Above the scanner's slot in our cart runs a narrow white strip of 1.2 mm sheet, 31.5 high, that follows the cabinet's outline. This piece closes the slot from above and holds that strip on the frame.

Take the strip's nose, on the centre line, as zero. Its outside is a bow of radius 600 over 24° each side, 7 of flat, 45° facets, 50 corners, and sides at x ±350. The frame's tubes have a flat underside 2 above the strip's lower edge, with holes for M5 screws driven from above at x ±60, 180 back, and x ±328, 183 back. Two of the tubes run forward to 94 back at x ±195. A bulkhead stands 205 back. The scanner's round head, 52 across, passes up through here, 45 back; it is already in place when the strip goes on from the front. Only light knocks. 100 a year.

The strip needs a flat member to hold its curve, so I weld it round the edge of a 2 mm DC01 sheet. That thickness fills the step between the strip's lower edge and the tubes. The sheet is cut by laser and needs no bends, since the strip itself stiffens its edge.

The outline follows the strip's inside and ends 204 mm back, 1 mm short of the bulkhead. The scanner is already standing when this goes on, so a closed hole wouldn't do. A notch 68 mm wide runs from 11 mm behind the nose right out through the back edge, and clears the head by 8 mm at its front and sides.

Four 6.4 mm holes take M5 clinch nuts from below. The screws come down through the tubes, and the sheet is drawn up against their undersides.

The model, in FreeCAD:

```python
"""Slot ceiling. The strip's nose lies at y = -445 and y runs backward; z runs up from the strip's lower edge."""

import math
import FreeCAD as App
import Part
from FreeCAD import Vector

HALF = 350  # half the width
NOSE = -445
SKIN = 1.2
BOW_R, BOW_ANGLE, BOW_FLAT = 600, 24, 7  # the bowed front, and the flat between it and each crease
CREASE_R, FACET_ANGLE, CORNER_R = 5, 45, 50
OUTER_X = 328
BULKHEAD = -240
SCANNER_Y = -400
SCANNER_W = 60
CEILING_T, CEILING_X, CEILING_Y = 2, 60, (-265, -262)  # thickness; the inner screws' place across; the inner and the outer screws' places along
SIDES = (-1, 1)
CLINCH_HOLE = {4: 5.4, 5: 6.4, 6: 8.7}


def sin(degrees):
    return math.sin(math.radians(degrees))


def cos(degrees):
    return math.cos(math.radians(degrees))


def both(*points):
    """The points, and their twins on the left."""
    return [(s * x, *rest) for s in SIDES for x, *rest in points]


def crease(inset=0.0):
    """Where the right crease lies, that far inside the skin."""
    r, flat = BOW_R - inset, max(BOW_FLAT - inset * math.tan(math.radians(FACET_ANGLE - BOW_ANGLE) / 2), 1)
    return r * sin(BOW_ANGLE) + flat * cos(BOW_ANGLE), NOSE + BOW_R - r * cos(BOW_ANGLE) + flat * sin(BOW_ANGLE)


def round_corner(plate, x, y, radius):
    """The plate with its upright edge at (x, y) rounded."""
    edges = [e for e in plate.Edges
             if all(math.hypot(v.X - x, v.Y - y) < 0.001 for v in e.Vertexes)]
    return plate.makeFillet(radius, edges)


def plan(inset, back, thickness):
    """A plate with the cabinet's outline from above, that far inside its skin, cut off at y = back."""
    x, y = crease(inset)
    side, r = HALF - inset, BOW_R - inset
    bow = (r * sin(BOW_ANGLE), NOSE + BOW_R - r * cos(BOW_ANGLE))
    corners = [(x, y, max(CREASE_R - inset, 1.5)), (side, y + (side - x) * math.tan(math.radians(FACET_ANGLE)), CORNER_R - inset), (side, back, 0)]
    points = [bow, *[c[:2] for c in corners], *[(-c[0], c[1]) for c in corners[::-1]], (-bow[0], bow[1])]
    points = [Vector(px, py, 0) for px, py in points]
    front = Part.Arc(points[-1], Vector(0, NOSE + inset, 0), points[0]).toShape()
    outline = Part.Wire([front, *Part.makePolygon(points).Edges])
    plate = Part.Face(outline).extrude(Vector(0, 0, thickness))
    for x, y, radius in both(*corners):
        if radius:
            plate = round_corner(plate, x, y, radius)
    return plate


CEILING_POINTS = both((CEILING_X, CEILING_Y[0]), (OUTER_X, CEILING_Y[1]))

notch = SCANNER_W / 2 + 4
opening = Part.makeBox(2 * notch, notch - SCANNER_Y, CEILING_T, Vector(-notch, SCANNER_Y - notch, 0))
for x, y in both((notch, SCANNER_Y - notch)):
    opening = round_corner(opening, x, y, 8)

holes = [Part.makeCylinder(CLINCH_HOLE[5] / 2, CEILING_T, Vector(x, y, 0)) for x, y in CEILING_POINTS]

result = plan(SKIN, BULKHEAD - 1, CEILING_T).cut([opening, *holes])
Part.show(result)
```
